Background: each side of a greenhouse vehicle has a service window in its 2 mm steel skirt. A removable cover has to close it against spray, and also carries a sign.

Coordinates are along the skirt from the window's middle, and up from the ground.
- Window corners: (±400, 230), (±400, 176), (±345, 132).
- M4 nuts in the skirt: at 244 up, at 0, ±210 and ±420; at 101 up, at 0, ±172.5 and ±345.
- A foam gasket, squeezed to 1.4, lies between skirt and cover.
- The skirt is flat from 85 to 262 up. At one end a wheel notch is cut into it, with an edge from (−420, 85) to (−455, 120).
- The sign, 830 long and 127 high, is taped on between the rows of screws.
- People brush past it, so it needs safe edges.
- One design for left and right; 60 a year.

A flat cover is enough, because ten screws hold it against the skirt. I laser-cut it from 1.5 mm DC01 and powder coat it. With no folds it lies flat on its gasket and gives the sign a plain face.

It is 864 mm long and reaches from 92 to 252 mm above the ground. It overlaps the window by 32 mm at the ends, 22 mm at the top and 40 mm at the bottom, so the gasket has a continuous band that takes in the screws. The lower corners are cut off by 85 × 68 mm, much like the window's. A square corner would hang over the wheel notch.

The screw holes are 5 mm for M4, which allows for the scatter of ten nuts over 840 mm. Outline and holes are symmetrical, so the same piece fits both sides. The outer edges are broken by 0.3 mm by hand, since the sheet is too large for a tumbler.

CAD program (CadQuery, mm):

```python
"""Side hatch. x runs along the skirt from the window's middle, y up from the ground, and z out from the skirt."""

import cadquery as cq

EDGE_BREAK = 0.3  # on open cut edges of pieces that are too large to tumble; done by hand after cutting
HATCH = dict(half=432, top=252, bottom=92, cut=(85, 68), t=1.5)
HATCH_SCREWS = [(x, 244) for x in (-420, -210, 0, 210, 420)] + [(x, 101) for x in (-345, -172.5, 0, 172.5, 345)]


def hexagon(half, top, bottom, cut):
    """The outline that hatch, window and side sign share, as (x, y)."""
    return [(-half, top), (-half, bottom + cut[1]), (cut[0] - half, bottom), (half - cut[0], bottom), (half, bottom + cut[1]), (half, top)]


def make_side_hatch():
    return (
        cq.Workplane("XY")
        .polyline(hexagon(HATCH["half"], HATCH["top"], HATCH["bottom"], HATCH["cut"]))
        .close()
        .extrude(HATCH["t"])
        .edges("|Z")
        .fillet(4)
        .faces("|Z")
        .edges()
        .chamfer(EDGE_BREAK)
        # Round holes stay square for what sits in them
        .faces(">Z")
        .workplane(origin=(0, 0, 0))
        .pushPoints(HATCH_SCREWS)
        .hole(5)
    )


result = make_side_hatch()
```
